At the root of each robot finger, a hub passes the turn of an upright drive to the fork that carries the finger. 300 a year.

Origin on the axis, z toward the fingertip, mm. The drive's shaft ends in a 4.72 mm square with 0.86 corners, from z = 8.85 to 11.9, with an M2 thread 4.1 deep in its end. The square stands in a ball bearing whose top is at z = 9.1. The inner ring is 7.2 across, the outer one starts at 8.8, and the hub has to clamp the inner ring. The drive's cover lies at z = 11, with an 8.8 opening, and rises 9.7 mm from the axis.

The fork's base lies at z = 14.05. It has a 6 mm bore and four M2 clearance holes on an 8.4 mm square, whose screws reach 2.65 mm down. Torque is 0.7 N m with no play allowed, and a load on the fingertip adds as much in bending.

No play means a press fit on the square, and the clamped bearing means something has to pull. A centre screw does that, once a press has put the hub on: when the square begins to grip, an M2 × 5 has only 0.6 mm of thread in the shaft. Pressing takes up to 1 kN, so the shaft's far end stands on an anvil meanwhile, and no bearing takes the force. I mill the hub from 6061-T6.

Below, an 8 mm boss passes the cover's opening and lands on the inner ring only. Its 4.7 mm square hole is 0.02 tight and grips 2.5 mm of shaft past its lead-in. It ends 0.25 mm above the shaft's end, so the hub comes to rest on the ring and not on the shaft. The centre screw's head bears on 1.65 mm of metal above that.

The disc is 15.6 mm across, 0.3 clear of the cover and inside its raised part. It is 2.75 mm thick, which gives the fork's screws their full 2.65 mm of thread. At 5.9 mm from the axis each takes 0.7 / (4 × 0.0059) = 30 N. A 5.96 mm pilot centres the fork, and the centre screw's head sits in a 4 mm recess in it.

CAD program (CadQuery, mm):

```python
"""Root hub."""

import cadquery as cq

ROOT_LINK = 16.4
LONG_LINK = 54
MIDDLE_LINK = 38.4
M2 = dict(d=2, clear=2.2, recess=4)
LEAD_IN = 0.3
PLAY = 0.04
TAIL = LONG_LINK / 2
WIDE = 27.5
FACE = 11
PAD = WIDE / 2
FOOT = 4.7
PAD_END = TAIL - FOOT
MAIN_END = 9.1
SHAFT_END = 11.9
SQUARE, SQUARE_R, HORN_D = 4.7, 0.85, 8
HORN_ROOM = 0.25  # at the shaft's end and at its journal, so that a horn clamps even a bearing ring that is 0.12 under its width
HORN_FLOOR = SHAFT_END + HORN_ROOM
CHEEK_INSIDE = FACE + 0.3
CHEEK_REACH = MIDDLE_LINK - PAD_END
HUB_D, HUB_PILOT, HUB_TOP, HUB_PITCH = 15.6, 6, 13.8, 8.4
HUB_SCREWS = [(x * HUB_PITCH / 2, y * HUB_PITCH / 2) for x in (1, -1) for y in (1, -1)]


def square(size):
    return cq.Sketch().rect(size, size).vertices().fillet(SQUARE_R + (size - SQUARE) / 2)


def horn(body):
    """A boss that is pressed onto an output shaft's square, and that the centre screw holds against the bearing's inner ring"""
    base = cq.Workplane("XY", origin=(0, 0, MAIN_END))
    boss = base.circle(HORN_D / 2).extrude(CHEEK_INSIDE - MAIN_END)
    socket = base.placeSketch(square(SQUARE)).extrude(HORN_FLOOR - MAIN_END)
    lead_in = base.placeSketch(
        square(SQUARE + 2 * LEAD_IN),
        square(SQUARE).moved(cq.Location(cq.Vector(0, 0, LEAD_IN))),
    ).loft(ruled=True)
    return body.union(boss).cut(socket).cut(lead_in)


def hub_heights(link):
    """The face that carries the fork, and the end of its pilot."""
    top = PAD + link - CHEEK_REACH
    return top, top + 1.5


link = ROOT_LINK

(top, end), pilot = hub_heights(link), HUB_PILOT - PLAY
disc = (
    cq.Workplane("XY", origin=(0, 0, CHEEK_INSIDE))
    .circle(HUB_D / 2)
    .extrude(top - CHEEK_INSIDE)
    .faces(">Z")
    .workplane()
    .circle(pilot / 2)
    .extrude(end - top)
    .faces(">Z")
    .edges()
    .chamfer(LEAD_IN)
)
disc = (
    horn(disc)
    .faces(">Z")
    .workplane(origin=(0, 0, end))
    .cboreHole(M2["clear"], M2["recess"], end - HUB_TOP)
    .pushPoints(HUB_SCREWS)
    .hole(M2["d"])
)

result = disc
```
